This is the turning body of a robot arm: it joins the upright axis 1 to the level shoulder axis, 150 mm ahead of it and 486.5 mm above the foot, and a crane lifts the 250 kg robot by it. With x backward, y sideways and z up from axis 1 at foot level, a 266 mm gear wheel turns round each axis; the intermediate shafts stand at x 134, y -55.5 and at x -190, z 347, the motors (80 mm spigot, four M8 on a 115 mm circle) at x 163, y 24 and at x -230, z 272. Each axle has a 110 x 150 x 25 mm taper roller bearing and a 130 mm seal here, while lids at z 190 and y 88 carry its other bearing; both trains run in separate oil, a 30 mm harness crosses dry between the axles, torque peaks at 1,400 N m an axis, and 2,000 are built a year.

Two oil chambers, a dry cable room and two bearing seats at right angles must keep their places under 1,400 N m. One cored iron casting does that without a joint between the axes. Bolting two gearboxes together would add a joint just where the torque turns the corner.

The lower drum opens downward and the shoulder housing sideways, so the lower train enters complete with its lid, and the upper one goes in before its lid closes. The rims are thick enough for rings of M8 threads, and two 8 mm pins place each lid. Walls are 11 mm round the drum and 8 mm round the housing and the cable room. Where the drum's sloping roof passes over the edge of the room round the lower intermediate shaft, near x 170, y -131, z 254, the slope alone would leave only 3.6 mm of iron, too thin to cast soundly over oil. A round pad, cast on over that room, brings the roof up to z 265 there, which gives 11 mm. The rest of the roof stays low, to clear the lid at y 88.

The cable room lies between the axles and has its own opening on the far side, so the harness is laid without draining oil. Motor 1 stands on a deck above the oil. Two pads on the floor of the shoulder chamber keep its oil out of the upper screw holes of motor 2. The lifting eye, with a 40 mm hole, is cast on.

The model, in build123d:

```python
"""Frame."""

import math
from collections import namedtuple
from functools import cache
from build123d import *

def polar(radius, angle, centre=(0, 0)):
    return centre[0] + radius * math.cos(math.radians(angle)), centre[1] + radius * math.sin(math.radians(angle))


def ring(diameter, count, start=0, centre=(0, 0)):
    return [polar(diameter / 2, start + 360 * k / count, centre) for k in range(count)]


def oblong(u0, u1, v0, v1, radius=0):
    """An outline is a list of corners (u, v, radius), anticlockwise."""
    return [(u0, v0, radius), (u1, v0, radius), (u1, v1, radius), (u0, v1, radius)]


def swung(corners, angle, centre=(0, 0)):
    """An outline turned about its origin and set on a centre."""
    return [(*polar(math.hypot(u, v), angle + math.degrees(math.atan2(v, u)), centre), radius) for u, v, radius in corners]


Cut = namedtuple("Cut", "kind face top floor where d pitch island", defaults=(0, 0, 0))
Gear = namedtuple("Gear", "module teeth shift start width thinner taper topped", defaults=(0, 0))
Motor = namedtuple("Motor", "flange plate body length cap cap_length spigot circle hole shaft stub socket depth rotor")
Bearing = namedtuple("Bearing", "bore outside width fit", defaults=(0,))


def seat(size):
    """The bore that grips a bearing: N7 for cups, N6 for needle bearings, M6 for balls."""
    return round(size.outside - size.fit, 2)


def centres(a, b):
    return a.module * (a.teeth + b.teeth) / 2


O = (0, 0)
COARSE = {3: 0.5, 4: 0.7, 5: 0.8, 6: 1, 8: 1.25, 10: 1.5, 12: 1.75, 16: 2}
STOCK, LEAD_IN, DRILL_POINT = 3, 0.5, 118
SNUG = 0.02
ROLLER_FIT = 0.03
O_RING_LEAD_ANGLE = 15
BACKLASH = 0.04
TAPER = 0.05
SHOULDER_HEIGHT = 486.5
SHOULDER_OFFSET = 150
SHOULDER = (-SHOULDER_OFFSET, SHOULDER_HEIGHT)
MAIN_WHEEL, MAIN_SHAFT_PINION = Gear(2, 132, -0.4, -8, 36, -0.2, TAPER), Gear(2, 13, 0.4, 23, 41, 0.2 - 1.5 * TAPER, -TAPER, 0.7)  # the pinion's middle lies 1.5 behind the wheel's
MAIN_MID_WHEEL, MAIN_PINION = Gear(1.25, 124, -0.4, 0, 15, BACKLASH), Gear(1.25, 12, 0.4, 68, 20, BACKLASH)
ELBOW_WHEEL, ELBOW_SHAFT_PINION = Gear(2, 78, -0.4, 0, 30, 0, TAPER), Gear(2, 11, 0.4, 13, 34, -TAPER, -TAPER, 0.6)  # and here 1 behind
ROLL_WHEEL, ARM_SHAFT_PINION = Gear(1.5, 70, -0.4, 4, 20, 0, TAPER), Gear(1.5, 11, 0.4, 13, 26, 0, -TAPER, 0.45)
ELBOW_MID_WHEEL, ROLL_MID_WHEEL, ARM_PINION = Gear(0.8, 133, -0.4, 0, 13, BACKLASH), Gear(0.8, 88, -0.4, 0, 10, BACKLASH), Gear(0.8, 12, 0.4, 20, 17, BACKLASH)
TRAIN_ANGLES = {1: (-22.5, 70), 2: (-106, -118), 3: (-15, -84), 4: (-78, -78)}
TRAINS = {1: (MAIN_WHEEL, MAIN_SHAFT_PINION, MAIN_MID_WHEEL, MAIN_PINION), 2: (MAIN_WHEEL, MAIN_SHAFT_PINION, MAIN_MID_WHEEL, MAIN_PINION),
          3: (ELBOW_WHEEL, ELBOW_SHAFT_PINION, ELBOW_MID_WHEEL, ARM_PINION), 4: (ROLL_WHEEL, ARM_SHAFT_PINION, ROLL_MID_WHEEL, ARM_PINION)}
MID = {k: polar(centres(*t[:2]), TRAIN_ANGLES[k][0], SHOULDER if k == 2 else O) for k, t in TRAINS.items()}
BELTS = {5: (110.6, -112), 6: (63.2, -136)}  # centre distance and direction, for belts of 385 and 295
MOTOR_AT = {k: polar(centres(*t[2:]), TRAIN_ANGLES[k][1], MID[k]) for k, t in TRAINS.items()} | {k: polar(*b) for k, b in BELTS.items()}
MAIN_MOTOR = Motor(100, 11, 92, 142, 80, 45, 80, 115, 9, 30, MAIN_PINION.start, 12.5, 27, 58)
ELBOW_MOTOR = Motor(80, 8, 78, 104, 66, 30, 70, 90, 6.6, 19, ARM_PINION.start, 8, 17, 46)
WRIST_MOTOR = Motor(55, 6, 54, 86, 48, 24, 40, 63, 4.5, 15, 14, 11, 18, 32)
ROLL_MOTOR = WRIST_MOTOR._replace(stub=ELBOW_MOTOR.stub, socket=ELBOW_MOTOR.socket, depth=ELBOW_MOTOR.depth)
MAIN_BEARING = Bearing(110, 150, 25, ROLLER_FIT)
MAIN_NEEDLE = Bearing(20, 28, 16, SNUG)
MAIN_SEAL = Bearing(105, 130, 12)
DRUM = [(-176, -176, 176), (120, -176, 260), (235, -122, 14), (239, 0, 200), (235, 98, 20), (100, 176, 170), (-176, 176, 176)]
DRUM_FOOT, DRUM_RIM, DRUM_CEILING, DRUM_CROWN, DECK, MOTOR_PAD = 190, 250, 254, 298, 308, 320
DECK_BLOCK = oblong(-128, 235, 215, MOTOR_PAD + STOCK + 1, 8)
HOUSING_RADIUS, HOUSING_FRONT, HOUSING_BACK, BOX_FRONT, MOTOR_2_FACE = 165, -14, 88, -120, -6
HOUSING_TOP = [(-SHOULDER_OFFSET + side * HOUSING_RADIUS, SHOULDER_HEIGHT + HOUSING_RADIUS, HOUSING_RADIUS) for side in (1, -1)]
HOUSING = [*HOUSING_TOP, (-315, 335, 40), (-286, 300, 40), (-286, 216, 22), (-150, 216, 22), (15, 290, 22)]
TEARDROP = [(-141, 304, 8), (92, 304, 8), (92, 399, 30), (*polar(116, 94.5, SHOULDER), 84), (*polar(116, 181.5, SHOULDER), 84), (-141, 358, 20)]
BOX_BLEND = [(-1, 16), (2.5, 8.5), (8, 3.7), (17, 1.2)]  # rise over the housing, and spread beyond the cable box
EYE, EYE_AT = [(-125, 635, 0), (-60, 540, 0), (8, 505, 0), (14, 540, 30), (46, 585, 40), (30, 638, 34), (-52, 640, 12), (-64, 666, 14)], (0, 600)
DRUM_SCREWS = [*(polar(163, a) for a in range(75, 286, 30)), (140, -151), (221, -112), (225, 20), (218, 92), (130, 141)]
DRUM_PINS = [polar(163, 180), (178, 114)]
SHOULDER_LID_SCREWS = [*(polar(154, a, SHOULDER) for a in range(-30, 211, 30)), (-288, 335), (-252, 244), (-196, 246), (-92, 338)]
SHOULDER_PINS = [polar(154, 45, SHOULDER), (-298, 372)]
TEARDROP_SCREWS = [(-203, 540), (-97, 540), (-22, 479), (54, 418), (82, 314), (-53, 314), (-131, 314), (-134, 366), (-203, 433)]
MOTOR_SCREWS = {k: ring(size.circle, 4, 45, MOTOR_AT[k]) for k, size in enumerate((MAIN_MOTOR, MAIN_MOTOR, ELBOW_MOTOR, ROLL_MOTOR, WRIST_MOTOR, WRIST_MOTOR), 1)}
MID_2_FLOOR, SCREW_PAD, SCREW_PAD_TOP = 14, 26, 20  # on the floor of the gear case of axis 2, two pads shut the upper screws of its motor off from the oil
SIDE_PLUG = (0, 214)
FILLER_PLUG = (196, -80)
OIL_WAY = oblong(60, 100, -7, 7, 3)
LEAD_WALLS = {1: 88, 2: -137}
LEAD_LEVEL = 336
LEAD_SLOT = (20, 24)
FRAME_CLIP, FRAME_BOND, FRAME_CLIP_LEVEL = (-67, 450), (-24, 424), -66.5
FRAME_CUTS = [
    Cut("counterbore", "-Y", FRAME_CLIP_LEVEL - 2, FRAME_CLIP_LEVEL, [FRAME_CLIP, FRAME_BOND], 18), Cut("tap", "-Y", FRAME_CLIP_LEVEL, FRAME_CLIP_LEVEL + 12, [FRAME_CLIP, FRAME_BOND], 6),
    Cut("face", "-Z", DRUM_FOOT - STOCK, DRUM_FOOT, oblong(-182, 246, -182, 182)),
    Cut("counterbore", "-Z", 252, 256, [O], 166), Cut("counterbore", "-Z", 252, 257, [MID[1]], 50),
    Cut("seat", "-Z", 256, 281, [O], seat(MAIN_BEARING)), Cut("seat", "-Z", 281, 295, [O], MAIN_SEAL.outside),
    Cut("seat", "-Z", 257, 273, [MID[1]], seat(MAIN_NEEDLE)), Cut("counterbore", "-Z", 273, 276, [MID[1]], 23),
    Cut("tap", "-Z", DRUM_FOOT, DRUM_FOOT + 16, DRUM_SCREWS, 8), Cut("ream", "-Z", DRUM_FOOT, DRUM_FOOT + 12, DRUM_PINS, 8),
    Cut("pocket", "+Z", MOTOR_PAD + 5, MOTOR_PAD, oblong(97, 250, -42, 98, 11)), Cut("pocket", "+Z", MOTOR_PAD + 5, DECK, oblong(97, 250, -122, -30, 11)),
    Cut("seat", "+Z", MOTOR_PAD, MOTOR_PAD - 6, [MOTOR_AT[1]], MAIN_MOTOR.spigot), Cut("tap", "+Z", MOTOR_PAD, MOTOR_PAD - 16, MOTOR_SCREWS[1], 8),
    Cut("tap through", "+Z", DECK, 276, [MID[1]], 12), Cut("tap through", "+Z", DECK, 291, [FILLER_PLUG], 20, 1.5),
    Cut("pocket", "+Y", HOUSING_BACK + STOCK, HOUSING_BACK, [(32, 670, 11), (-332, 670, 11), (-332, 204, 11), (-158, 204, 11), (-158, 251, 0), (-66, 296, 11), (32, 296, 11)]),
    Cut("counterbore", "+Y", 24, 21, [MID[2]], 56), Cut("counterbore", "+Y", 24, 20, [SHOULDER], 182),
    Cut("seat", "+Y", 20, -5, [SHOULDER], seat(MAIN_BEARING)), Cut("seat", "+Y", -5, -19, [SHOULDER], MAIN_SEAL.outside),
    Cut("seat", "+Y", 21, 5, [MID[2]], seat(MAIN_NEEDLE)), Cut("counterbore", "+Y", 5, 2, [MID[2]], 23),
    Cut("tap", "+Y", HOUSING_BACK, HOUSING_BACK - 16, SHOULDER_LID_SCREWS, 8), Cut("ream", "+Y", HOUSING_BACK, HOUSING_BACK - 12, SHOULDER_PINS, 8),
    Cut("pocket", "-Y", BOX_FRONT - STOCK, BOX_FRONT, oblong(-246, 104, 294, 584, 11)),
    *(Cut("pocket", "-Y", BOX_FRONT, BOX_FRONT + LEAD_SLOT[1], swung(oblong(-15, 15, -LEAD_SLOT[0] / 2, LEAD_SLOT[0] / 2, 8.5), 0, (x, LEAD_LEVEL))) for x in LEAD_WALLS.values()),
    Cut("pocket", "-Y", HOUSING_FRONT, MOTOR_2_FACE, oblong(-330, -177.5, 200, 326, 11)),
    Cut("seat", "-Y", MOTOR_2_FACE, 10, [MOTOR_AT[2]], MAIN_MOTOR.spigot), Cut("tap", "-Y", MOTOR_2_FACE, MOTOR_2_FACE + 16, MOTOR_SCREWS[2], 8),
    Cut("tap", "-Y", BOX_FRONT, BOX_FRONT + 12, TEARDROP_SCREWS, 6), Cut("counterbore", "-Y", -12, 15, [EYE_AT], 40),
    Cut("counterbore", "-Y", -177, -173, [SIDE_PLUG], 34), Cut("tap through", "-Y", -173, -149, [SIDE_PLUG], 20, 1.5)]
FRAME_JIG_CUTS = [Cut("tap", "+Z", 639, 631, [(EYE_AT[0], 0)], 8)]
AXES = {"X": (Vector(0, 1, 0), Vector(0, 0, 1), Vector(1, 0, 0)), "Y": (Vector(1, 0, 0), Vector(0, 0, 1), Vector(0, 1, 0)),
        "Z": (Vector(1, 0, 0), Vector(0, 1, 0), Vector(0, 0, 1))}
ON_FOOT = (Align.CENTER, Align.CENTER, Align.MIN)


def at(face, level, point=O, angle=0):
    """The place at a point of a level, with its z out of that face and its x turned by angle."""
    u, v, w = AXES[face[-1]]
    across, up = polar(1, angle)
    return Location(Plane(u * point[0] + v * point[1] + w * level, u * across + v * up, -w if face[0] == "-" else w))


def level_plane(axis, level):
    u, v, w = AXES[axis[-1]]
    return Plane(w * level, u, u.cross(v))


def rounded_corners(corners, inset=0):
    """For each corner of an outline that is drawn in by inset (one number, or one for each side): where its arc starts, passes and ends."""
    points, out = [Vector(u, v) for u, v, _ in corners], []
    insets = inset if isinstance(inset, list) else [inset] * len(corners)
    for k, (p, (_, _, radius)) in enumerate(zip(points, corners)):
        a, b = (p - points[k - 1]).normalized(), (points[(k + 1) % len(points)] - p).normalized()
        turn = math.atan2(a.cross(b).Z, a.dot(b))
        p += (b * insets[k - 1] - a * insets[k]) / math.sin(turn)
        radius = max(radius - math.copysign(1, turn) * min(insets[k - 1], insets[k]), min(radius, 2)) if radius else 0
        leg = radius * math.tan(abs(turn) / 2)
        out.append((p - a * leg, p + (b - a).normalized() * radius * (1 / math.cos(turn / 2) - 1), p + b * leg))
    return out


def outline(corners, inset=0):
    arcs, edges = rounded_corners(corners, inset), []
    for (start, middle, end), following in zip(arcs, arcs[1:] + arcs[:1]):
        if (end - start).length > 1e-6:
            edges.append(Edge.make_three_point_arc(start, middle, end))
        if (following[0] - end).length > 1e-6:
            edges.append(Edge.make_line(end, following[0]))
    return Face(Wire(edges))


def slab(axis, start, end, corners, inset=0, mode=Mode.ADD):
    return extrude(level_plane(axis, start) * outline(corners, inset), end - start, dir=AXES[axis[-1]][2], mode=mode)


def rods(axis, start, end, points, diameter, mode=Mode.ADD):
    with Locations(*(at(axis[-1], min(start, end), p) for p in points)):
        Cylinder(diameter / 2, abs(end - start), align=ON_FOOT, mode=mode)


def bosses(axis, root, end, points, diameter, mode=Mode.ADD, draft=4):
    """Cast bosses that have this diameter at their end."""
    height = abs(end - root)
    with Locations(*(at(("+" if end > root else "-") + axis, root, p) for p in points)):
        Cone(diameter / 2 + height * math.tan(math.radians(draft)), diameter / 2, height, align=ON_FOOT, mode=mode)


def drafted(axis, corners, levels, edge=0, smooth=False, mode=Mode.ADD):
    """An outline lofted through (level, inset) pairs; edge rounds the rim of the last."""
    body = Solid.make_loft([(level_plane(axis, level) * outline(corners, inset)).outer_wire() for level, inset in levels], not smooth)
    if edge:
        last = min(body.faces(), key=lambda f: abs(f.center().dot(AXES[axis][2]) - levels[-1][0]))
        body = body.fillet(edge, last.edges())
    add(body, mode=mode)


def thread_pitch(cut):
    return cut.pitch or COARSE[cut.d]


def pilot(cut):
    """Diameter and full depth of the drilled hole that a feature starts from."""
    depth = abs(cut.top - cut.floor)
    if cut.kind.startswith("tap"):
        return round(cut.d - thread_pitch(cut) + 0.01, 1), depth + 2.5 * thread_pitch(cut)
    return (cut.d - (0.2 if cut.d <= 13 else 0.5), depth + (cut.kind == "ream")) if cut.kind.startswith("ream") else (cut.d, depth)


def hole_section(cut):
    r, depth = cut.d / 2, abs(cut.top - cut.floor)
    if cut.kind == "seat":
        return [(0, 0), (r + LEAD_IN, 0), (r, -LEAD_IN), (r, -depth), (0, -depth)]
    if cut.kind == "back cone":
        return [(0, 0), (r, 0), (r + depth * math.tan(math.radians(O_RING_LEAD_ANGLE)), -depth), (0, -depth)]
    if cut.kind in ("counterbore", "tap through"):
        return [(cut.island / 2, 0), (r, 0), (r, -depth), (cut.island / 2, -depth)]
    drill, drilled = pilot(cut)
    under = [(drill / 2, -depth), (drill / 2, -drilled)] if drilled > depth else [(drill / 2, -depth)] * (drill < cut.d)
    return [(0, 0), (r, 0), (r, -depth), *under, (0, -drilled - drill / 2 / math.tan(math.radians(DRILL_POINT / 2)))]


def machine(cuts, place=Location()):
    tools = []
    for cut in cuts:
        if cut.kind in ("face", "pocket"):
            tools += [Solid.extrude(level_plane(cut.face, cut.floor) * outline(cut.where, -cut.d), AXES[cut.face[-1]][2] * (cut.top - cut.floor))]
        else:
            hole = Solid.revolve(Plane.XZ * Face(Wire.make_polygon(hole_section(cut))), 360, Axis.Z)
            tools += [at(cut.face, cut.top, p) * hole for p in cut.where]
    add([place * tool for tool in tools], mode=Mode.SUBTRACT, clean=False)


def box_blend():
    """The cove in which the cable box meets the gear housing; it runs out toward the housing's rim."""
    with BuildPart() as blend:
        drafted("Y", TEARDROP, [(HOUSING_FRONT - rise, -spread) for rise, spread in BOX_BLEND], smooth=True)
        bosses("Y", HOUSING_FRONT + 2, HOUSING_FRONT - 18, [SHOULDER], 244, Mode.INTERSECT, draft=55)
    return blend.part


@cache
def frame_skin():
    with BuildPart() as skin:
        crown = [(u * 0.45, v * 0.45, r * 0.45) for u, v, r in DRUM]
        loft([Plane.XY.offset(z) * outline(corners) for z, corners in ((DRUM_FOOT - STOCK, DRUM), (DRUM_RIM, DRUM), (DRUM_CROWN, crown))], ruled=True)
        fillet(skin.edges().filter_by_position(Axis.Z, DRUM_RIM - 1, DRUM_RIM + 1), 8)
        bosses("Z", DRUM_RIM - 10, DRUM_CEILING + 11, [MID[1]], 190)  # keeps 11 of iron over and round the intermediate shaft's room, where the roof slopes down to its edge
        drafted("Y", DECK_BLOCK, [(84, 2), (0, 0), (-108, 2.5)], edge=4)
        drafted("Y", HOUSING, [(HOUSING_BACK + STOCK, 0), (0, -2), (HOUSING_FRONT, -1.5)], edge=12)
        drafted("Y", TEARDROP, [(82, -0.5), (0, -2.5), (BOX_FRONT - STOCK, 0)])
        add(box_blend())
        drafted("Y", EYE, [(14, 1), (0, 0), (-11, 1)])
    return skin.part


@cache
def frame_rooms():
    """The two gear chambers and the cable room, joined by the bores of the axles"""
    with BuildPart() as drum:
        slab("Z", 240, 292, oblong(92, 223, -96, 72, 14))
        rods("Z", DRUM_CEILING, 292, [MID[1]], 48, Mode.SUBTRACT)
        slab("Z", 214, 242, DRUM, 11)
        rods("Y", -180, -150, [SIDE_PLUG], 36, Mode.SUBTRACT)
        rods("Z", DRUM_FOOT - STOCK, 242, [O], 302)
        rods("Z", 240, DRUM_CEILING, [O], 240)
        rods("Z", DRUM_FOOT - STOCK, DRUM_CEILING, [MID[1]], 168)
        rods("Z", 250, 278, [O], MAIN_BEARING.outside - 2 * STOCK)
        rods("Z", 270, 330, [O], 120)
        slab("Z", 250, 282, OIL_WAY)
        rods("Z", 215, MOTOR_PAD + 5, [MOTOR_AT[1]], MAIN_MOTOR.spigot - 2 * STOCK)
    with BuildPart() as shoulder:
        slab("Y", -2, 64, [*HOUSING_TOP, (-315, 326, 30), (15, 326, 160)], 8)
        rods("Y", -2, HOUSING_BACK + STOCK, [SHOULDER], 286)
        rods("Y", MID_2_FLOOR, HOUSING_BACK + STOCK, [MID[2]], 168)
        bosses("Y", MID_2_FLOOR, SCREW_PAD_TOP, MOTOR_SCREWS[2][:2], SCREW_PAD, Mode.SUBTRACT)
        rods("Y", -2, 24, [SHOULDER], 176, Mode.SUBTRACT)
        rods("Y", -2, 24, [MID[2]], 50, Mode.SUBTRACT)
        rods("Y", -2, 30, [SHOULDER], MAIN_BEARING.outside - 2 * STOCK)
        rods("Y", -30, 0, [SHOULDER], 120)
        rods("Y", HOUSING_FRONT, 70, [MOTOR_AT[2]], MAIN_MOTOR.spigot - 2 * STOCK)
        rods("Y", 60, HOUSING_BACK + STOCK, [MOTOR_AT[2]], 30)
    with BuildPart() as cables:
        slab("Y", -30, 70, TEARDROP, 8)
        rods("Y", -30, 70, [SHOULDER], 332, Mode.SUBTRACT)
        rods("Y", -30, 70, [MID[2]], 190, Mode.SUBTRACT)
        slab("Y", BOX_FRONT - STOCK, -24, TEARDROP, 8)
        rods("Y", BOX_FRONT - STOCK, -98, TEARDROP_SCREWS, 18, Mode.SUBTRACT)
        bosses("Y", -24, FRAME_CLIP_LEVEL - 2, [FRAME_CLIP, FRAME_BOND], 15, Mode.SUBTRACT)
        add([drum.part, shoulder.part])
    return cables.part


with BuildPart() as frame:
    add(frame_skin())
    add(frame_rooms(), mode=Mode.SUBTRACT)
    machine(FRAME_CUTS + FRAME_JIG_CUTS)

result = frame.part
```
